The door closes the cell's bay in the belly of a toy drone and is opened by hand at every change of cell. Datum: hinge axis for distances forward, belly's outer face for heights, both in mm.
- Hatch: 15.6 wide, from 2.2 to 38.15 ahead of the axis, in a floor 1.1 thick. A notch 9.4 wide runs on to 41.0.
- Hinge: axis at height 2.25. Open-topped bearings, 2.4 wide, lie at 4.4 to 6.1 each side of the middle, and slots in the floor from 1.0 to 4.4. Stops above leave the pins 0.2 of lift.
- Swing: 90° or more.
- Cell: 6 g, 15 x 29, from 7.4 to 36.4 ahead of the axis, its underside at height 1.1, pressed down by soft foam. Its plug and socket lie across the knuckles, from 2.55 to 5.95 ahead of the axis, their underside at height 3.6.
- Room above the notch: up to height 13, between posts 9.4 apart. The posts' feet, at height 1.1, stop the plate from going inward.
- The ground is 2.9 below the belly; skids beside the notch reach 1.1 down.
- It must stay shut in a 1 m fall, with no loose parts. 200,000 a year.

No loose parts means that hinge and catch are moulded with the plate, in ABS. The plate is 15.2 x 34.75 mm and 1.7 thick, with 0.2 mm of gap at its sides. Two knuckles carry 2.2 mm pins that drop into the open bearings.

The catch is a U-shaped spring, 9 mm wide at the plate, and about 8 wide and 1.3 thick at its bend. Folding it upward gives a flexible leg of some 10 mm within the short notch. Its barb hooks 0.65 mm over the floor with 0.25 of play. I estimate 5 N on the tab to free it, still to be tested. The tab meets the plate's edge after 1.35 mm, before the spring is overbent.

The tab is drawn 0.75 mm below the belly. The foam presses the door down through its 0.25 of play, so in use the tab hangs 1.0 mm down for a fingernail, 0.1 short of the skids. A tab drawn at 1.0 mm would hang 1.25 mm down, 0.15 past the skids, where a knock can free the catch. The latch's sides lean 3 degrees, because the mould's halves shut inside the U, and its chamfered top finds the notch by itself.

CAD program (CadQuery, mm):

```python
"""Battery door, placed as in the drone: forward is -y and the ground is z = 0. The brief's datum lies at y = HINGE_Y and z = BELLY."""

import math
import cadquery as cq

SEAM = 16  # where the lower shell meets frame and canopy
TUB_WALL = 1.1
SHUT_DRAFT = 3  # where the mould's halves slide shut on each other beside the latch
SHUT_LEAN = math.tan(math.radians(SHUT_DRAFT))
TUB = [(2.9, -25.8, 7.5, 9.9, 8.8, 23.3, 2, 2.2), (10, -28.5, 9.3, 11.9, 9.9, 23.8, 1.8, 2.3), (SEAM, -29.4, 10.2, 13, 10.6, 24, 1.6, 2.4)]
BELLY = TUB[0][0]
FLOOR = BELLY + TUB_WALL
CELL_LONG = 29
CELL_Y = -2.8
CELL_REAR = CELL_Y + CELL_LONG / 2
DOOR_X = 7.6
DOOR_Y = (-18.85, 15.9)
DOOR_BOTTOM = BELLY - 0.6
DOOR_TOP = FLOOR
HINGE_Y = 19.1
PIN_D = 2.2
EAR_X = (1.2, 4.2)
PIN_X = 5.9
HINGE_Z = FLOOR + PIN_D / 2 + 0.05
LATCH_W, LATCH_T, LATCH_Y, LATCH_BEND_Z, LATCH_BARB, LATCH_PLAY, LATCH_TAB = 9, 1.25, -21.85, 12.5, 0.7, 0.25, 0.75  # in use the tab hangs lower by the play
LATCH_TRAVEL = 1.35
LATCH_LEAD = 0.8


def latch_profile():
    """The door's U-shaped spring with its barb and finger tab, in y and z. The tab meets the door before the spring is overbent."""
    rear, bend_r, barb, tab = DOOR_Y[0] + LATCH_T, LATCH_T + 0.5, FLOOR + LATCH_PLAY, BELLY - LATCH_TAB
    centre = rear - bend_r
    return (
        cq.Workplane("YZ")
        .polyline([(centre + bend_r, LATCH_BEND_Z), (rear + 0.1, DOOR_TOP), (rear + 0.1, BELLY), (DOOR_Y[0], BELLY), (DOOR_Y[0], DOOR_TOP), (centre + 0.43, LATCH_BEND_Z)])
        .threePointArc((centre - 0.035, LATCH_BEND_Z + 0.45), (centre - 0.5, LATCH_BEND_Z))
        .lineTo(DOOR_Y[0] - LATCH_TRAVEL, tab)
        .lineTo(LATCH_Y + 0.03, tab)
        .lineTo(LATCH_Y, barb)
        .lineTo(LATCH_Y - LATCH_BARB, barb)
        .lineTo(LATCH_Y - LATCH_BARB, barb + 0.35)
        .lineTo(LATCH_Y + 0.2, barb + 2.2)
        .lineTo(centre - bend_r, LATCH_BEND_Z)
        .threePointArc((centre, LATCH_BEND_Z + bend_r), (centre + bend_r, LATCH_BEND_Z))
        .close()
    )


def latch_width():
    """The latch's sides lean above the door, where the mould's halves shut, and are chamfered at the top, where it enters its notch."""
    top = LATCH_BEND_Z + LATCH_T + 0.5
    half, knee = LATCH_W / 2 - (top - DOOR_TOP) * SHUT_LEAN, top - LATCH_LEAD
    side = [(LATCH_W / 2, 0), (LATCH_W / 2, DOOR_TOP), (half, knee), (half - 2 * LATCH_LEAD, knee + 2 * LATCH_LEAD)]
    return cq.Workplane("XZ").polyline(side + [(-x, z) for x, z in side[::-1]]).close().extrude(2 - LATCH_Y)


knuckle = HINGE_Z - BELLY
latch = latch_profile().extrude(LATCH_W / 2, both=True).intersect(latch_width())

ear = (
    cq.Workplane("YZ")
    .workplane(offset=EAR_X[0])
    .polyline([(CELL_REAR + 0.2, BELLY), (HINGE_Y, BELLY), (HINGE_Y, HINGE_Z + knuckle - 0.1), (DOOR_Y[1] + 0.2, HINGE_Z + 0.9), (CELL_REAR + 0.2, DOOR_TOP)])
    .close()
    .extrude(EAR_X[1] - EAR_X[0])
    .union(cq.Workplane("YZ", origin=(EAR_X[0], HINGE_Y, HINGE_Z)).circle(knuckle).extrude(EAR_X[1] - EAR_X[0]))
    .union(cq.Workplane("YZ", origin=(EAR_X[1], HINGE_Y, HINGE_Z)).circle(PIN_D / 2).extrude(PIN_X - EAR_X[1]))
)

door = (
    cq.Workplane("XY", origin=(-DOOR_X, DOOR_Y[0], DOOR_BOTTOM))
    .box(2 * DOOR_X, DOOR_Y[1] - DOOR_Y[0], DOOR_TOP - DOOR_BOTTOM, centered=False)
    .union(ear)
    .union(ear.mirror("YZ"))
    .union(latch)
)

result = door
```
